At the rear end of a robot's balancing cylinder, a bearing eye swings on a fixed 50 mm pin between two caps. Something has to keep the eye in the middle; that is this part, one at each side, 600 a year.

The caps' inner faces are 111.8 apart once they are drawn on to the pin. The eye is 57 wide, and its flat sides are 84 across. Its bore is 58 with a chamfer out to 60, and a lip seal lies 1 mm inside each face. Total end play of the eye should be between 0.5 and 1.5 mm. Old grease is pushed out past the seals and must be able to escape.

The cylinder's force goes straight into the pin, so only small side forces arrive here. The eye swings slowly by some 20°, in dust and splashes.

The gap leaves 111.8 − 57 = 54.8 mm for both sides. Two rings of 27.0 leave 0.8 of play.

A plain ring does the job. Its bore of 50.3 slips over the pin and needs no fit. The outside is 70, so it overlaps the eye's face beyond the bore's chamfer by a land about 4.5 mm wide, and stays well inside the eye's 84. The land covers the seal against dirt, and the end play lets used grease out.

It is turned from C45 tube, which leaves little to bore away, and blackened. With small side forces and slow swinging, it needs no hardening. Both ends are alike, with 0.5 chamfers, so it can't be put in the wrong way round.

The model, in CadQuery:

```python
"""Trunnion spacer."""

import cadquery as cq

NEAR_PLATE = (259, 291)
FAR_PLATE = (115, 147)
CAP_BORE_L = 18
PIN_D = 50
EYE_W = 57
EYE_PLAY = 0.8
SPACER_RING = 70

TRUNNION_L = NEAR_PLATE[0] - FAR_PLATE[1] + 2 * CAP_BORE_L - 0.2
SPACER_L = (TRUNNION_L - 2 * CAP_BORE_L - EYE_W - EYE_PLAY) / 2

result = (
    cq.Workplane("XY")
    .circle(SPACER_RING / 2)
    .circle((PIN_D + 0.3) / 2)
    .extrude(SPACER_L)
    .edges("%CIRCLE")
    .chamfer(0.5)
)
```
